When a generator set's flat fuel tank is leak-tested at 21 kPa, its 2.66 mm steel top bulges, and this piece must hold the top down in a bay between two baffles, which stand 350 mm apart and tie top to bottom in a tank 591 mm wide inside. Measured from the rear baffle on the tank's middle line, there is room from 72 mm behind it to 740 mm ahead, 180 mm to either side and 70 mm upward, where an oil hose passes. The yearly need is 400, and the place, under the engine, sees drips of oil, fuel and water.

Bare, the top would rise by about 0.021 x 350⁴ / (384 x 210,000 x 2.66³ / 12) = 2.5 mm in this bay. A flat doubler would add little stiffness, so I add height: a channel folded from 2.66 mm S235, 130 mm wide and 22 mm high, welded on with its open side down.

Together with the tank's skin it forms a box of about 87,000 mm⁴. The same 130 mm of bare skin has 130 x 2.66³ / 12 = 204 mm⁴, so 22 mm of the 70 mm of height is plenty. On either side some 230 mm of top stays bare, less than the 350 mm between the baffles.

The channel is 500 mm long and passes the rear baffle by 40 mm and the front one by 110 mm. It thus hands its load to both baffles; if it ended between them, it would hang on the thin skin. Steel like the tank's lets it be welded and coated with the tank. With open ends, though, drips would run in, and the coating would hardly reach the middle of a hollow 19 mm high and 500 mm long, so the tank's top would rust there. I therefore close each end with a 2.66 mm plate of 124 x 19 mm, its two upper corners rounded to 4 mm like the inside of the folds, and the weld runs all round. It fills the 0.3 mm between plate and channel, so the model shows them as one body.

The model, in build123d:

```python
"""Tank stiffener. x = 0 is the skid's rear end and z = 0 the floor; the rear baffle stands at x = -770, and ahead of it is -x."""

from math import radians, sin, tan
from build123d import *

TANK_T = 2.66
TANK_TOP = 265
STIFFENER_X, STIFFENER_W, STIFFENER_H = (-1230, -730), 130, 22
X, Y, Z = Vector(1, 0, 0), Vector(0, 1, 0), Vector(0, 0, 1)
WAYS = {"x": X, "y": Y, "z": Z}


def across(axis, at):
    return {"x": Plane.YZ.offset(at), "y": Plane.XZ.offset(-at), "z": Plane.XY.offset(at)}[axis]


def blended(points, radii, close=False):
    """A line through points, with a tangent arc at each corner that has a radius."""
    points, spans = [Vector(p) for p in points], []
    for k, (p, r) in enumerate(zip(points, radii)):
        if r and (close or 0 < k < len(points) - 1):
            a, b = (points[k - 1] - p).normalized(), (points[(k + 1) % len(points)] - p).normalized()
            half = radians(a.get_angle(b)) / 2
            spans.append((p + a * (r / tan(half)), p + (a + b).normalized() * (r / sin(half) - r), p + b * (r / tan(half))))
        else:
            spans.append((p,))
    edges = []
    for k, span in enumerate(spans):
        if len(span) == 3:
            edges.append(Edge.make_three_point_arc(*span))
        onward = spans[(k + 1) % len(spans)][0]
        if (close or k < len(spans) - 1) and (onward - span[-1]).length > 1e-6:
            edges.append(Edge.make_line(span[-1], onward))
    return Wire(edges)


def outline(*points):
    """A sketch from corners (u, v) or (u, v, radius)."""
    return Sketch([Face(blended([p[:2] for p in points], [p[2] if len(p) > 2 else 0 for p in points], close=True))])


def pad(axis, span, sketch, mode=Mode.ADD):
    """Extrudes a sketch over a span of an axis, or of a plane's normal."""
    low, high = sorted(span)
    plane, way = (axis.offset(low), axis.z_dir) if isinstance(axis, Plane) else (across(axis, low), WAYS[axis])
    return extrude(plane * sketch, high - low, dir=way, mode=mode)


def fold(axis, span, line, t, r=None):
    """Folded sheet: line is one of its faces, the metal lies to the left of it (to the right if t is negative)."""
    r = r or bend_radius(abs(t))
    points = [Vector(p) for p in line]
    lefts = [Z.cross(b - a).normalized() for a, b in zip(points, points[1:])]
    face, back = [], []
    for p, a, b in zip(points, [lefts[0], *lefts], [*lefts, lefts[-1]]):
        q, bend = p + (a + b) * (t / (1 + a.dot(b))), a.cross(b).Z * t
        radii = (0, 0) if abs(bend) < 1e-9 else (r + abs(t), r) if bend > 0 else (r, r + abs(t))
        face.append((p.X, p.Y, radii[0]))
        back.append((q.X, q.Y, radii[1]))
    pad(axis, span, outline(*face, *reversed(back)))


def bend_radius(t):
    return 2 if t < 2 else 4 if t < 4 else 6 if t < 6 else 10


half, top = STIFFENER_W / 2, TANK_TOP + STIFFENER_H
with BuildPart() as p:
    fold("x", STIFFENER_X, [(half, TANK_TOP), (half, top), (-half, top), (-half, TANK_TOP)], TANK_T)
    inner, ceiling, r = half - TANK_T, top - TANK_T, bend_radius(TANK_T)
    for x in (STIFFENER_X[0], STIFFENER_X[1] - TANK_T):  # end plates, welded in, keep drips out of the hollow
        pad("x", (x, x + TANK_T), outline((inner, TANK_TOP), (inner, ceiling, r), (-inner, ceiling, r), (-inner, TANK_TOP)))

result = p.part
```
